A sliding tube in a control box is locked by a hand knob that presses on it from the front. This part holds the knob and takes its reaction.

Datum: the tube's axis, midway between two aluminium cheeks.
- The cheeks' front faces are 17.4 mm before the axis, 20 wide, centred 64 to each side, and reach from 92 below to 26 above.
- The knob has an M8 stud on the datum's centre and pushes with up to 1.25 kN.
- A thin plastic cover lies flat on the front of the part. It is held by four M3 screws, at the corners of a 26 mm square round the knob.
- The inside of the box is dry.
- One per machine, 150 a year.

The part is a beam across 128 mm with the knob in the middle. 1.25 kN gives 1,250 × 128 / 4 = 40 N·m. In 8 mm plate, 52 high and less the knob's hole, that is 85 MPa, and the middle gives by about 0.1 mm. Plate of 4 mm would reach 341 MPa, above the yield of S235. The 8 mm also gives the M8 stud a full diameter of thread, so no nut or boss is needed.

The outline, 142 x 52, is laser-cut. Four M4 countersunk screws at ±64 and ±19 mm hold it to the cheeks. Their heads sink in, because the cover must lie flat on this face. Four M3 threads on a 26 mm square take the cover's screws, so the thin plastic is backed right round the knob.

Threads and countersinks follow in a drill jig. Zinc plating is enough inside the box.

The part in CadQuery (millimetres):

```python
"""Clamp bridge. The origin lies on the cheeks' front faces, 17.4 before the tube's axis; z points to the front, and y up."""

import cadquery as cq

WAIST_SCREWS = (26, 26)
CHEEK_X = 64
BRIDGE_SCREW_H = (303, 341)
BRIDGE_THICK = 8
CLEAR = {2: 2.4, 3: 3.4, 4: 4.5, 5: 5.5, 6: 6.6, 8: 9, 10: 11}

pitch = BRIDGE_SCREW_H[1] - BRIDGE_SCREW_H[0]

result = (
    cq.Workplane("XY")
    .box(2 * CHEEK_X + 2 * 7, pitch + 2 * 7, BRIDGE_THICK, centered=(True, True, False))
    .edges("|Z")
    .fillet(4)
    .faces(">Z")
    .workplane(origin=(0, 0, 0))
    .hole(8)  # M8 for the slide knob
    .faces(">Z")
    .workplane(origin=(0, 0, 0))
    .rarray(*WAIST_SCREWS, 2, 2)
    .hole(3)  # M3 for the cover
    .faces(">Z")
    .workplane(origin=(0, 0, 0))
    .rarray(2 * CHEEK_X, pitch, 2, 2)
    .cskHole(CLEAR[4], 2.25 * 4, 90)
)
```
